Above a robot carriage's stepper, a deck carries the whole arm. This part lies between the four steel posts and that deck.

Datum: motor axis, with z = 0 on the motor's top face.
- The motor is 42.3 mm square and must carry nothing.
- Posts stand at x = -26 and 26, y = -10 and 20, and end at z = 0.5.
- On each post sits a metal bush: flange 9 x 1 mm, then a shank of 5 mm, 12.7 mm long, up through this part and the deck. This part must hold the bushes during assembly.
- The deck lies at z = 8 and is 6.4 mm thick at the bushes. Part and deck together must exceed the shank by 0.2 mm, so that they are clamped.
- Two M3 countersunk screws come down from the deck at (22, -33) and (-22, 33).
- The deck's central opening, 40 x 44 mm, stays open.
- Load: 8 N of weight and about 0.9 N m of tilting. Indoors; one a year.

What matters here is one thickness: 12.7 + 0.2 - 6.4 = 6.5 mm between the bush flanges and the deck. The part is HDPE sheet, 68 x 78 x 8 mm. A pocket of 63 x 52 mm, 1.5 mm deep, is routed in its underside. Its floor seats the flanges at z = 1.5 and clears the motor by as much.

The sheet is routed with this side up, and Z is set from the spoil board. The floor is then 6.5 mm thick whatever the sheet measures.

Across the posts' shorter spacing, the tilting moment puts 0.9 / 0.030 / 2 = 15 N on a post, which is little. HDPE creeps under a tight screw, though, so the bushes take the preload and the plastic only the 0.2 mm squeeze. The four 5 mm holes are a push fit for the shanks, and 3.5 mm of material stays between them and the window.

The two deck screws lie outside the pocket, where their tapped M3 threads get the full 8 mm.

The model, in OpenSCAD:

```openscad
// Motor cap.

$fn = 96;

M3_HOLE = 3.2;
M3_BUSH = 5;
WASHER = [7, M3_HOLE, 0.5];
CAP_CORNER = 3;
POST_X = 26;
POST_Y = [-10, 20];
CAP = [68, 78, 8];
CAP_SCREWS = [[22, -33], [-22, 33]];  // their tips stand out under the cap
DECK_POCKET = [63, 52, 4];
DECK_WINDOW = [40, 44, 4];  // the window goes through deck and cap
DECK_BUSH_FLANGE = [9, 1];
CAP_RELIEF = WASHER[2] + DECK_BUSH_FLANGE[1];  // the same pocket under the cap seats the bushes, and clears the motor
POSTS = [for (y = POST_Y, x = [-POST_X, POST_X]) [x, y]];
eps = 0.01;


module rounded_rectangle(x, y, r) {
    offset(r = r)
        square([x - 2 * r, y - 2 * r], center = true);
}

module holes(points, d) {
    for (p = points)
        translate(p)
            circle(d = d);
}

module cap() {
    difference() {
        linear_extrude(height = CAP[2])
            difference() {
                rounded_rectangle(CAP[0], CAP[1], CAP_CORNER);
                rounded_rectangle(DECK_WINDOW[0], DECK_WINDOW[1], DECK_WINDOW[2]);
                holes(POSTS, M3_BUSH);
                holes(CAP_SCREWS, 3);  // tapped M3
            }
        translate([0, 0, -eps])
            linear_extrude(height = CAP_RELIEF + eps)
                rounded_rectangle(DECK_POCKET[0], DECK_POCKET[1], DECK_POCKET[2]);
    }
}

cap();
```
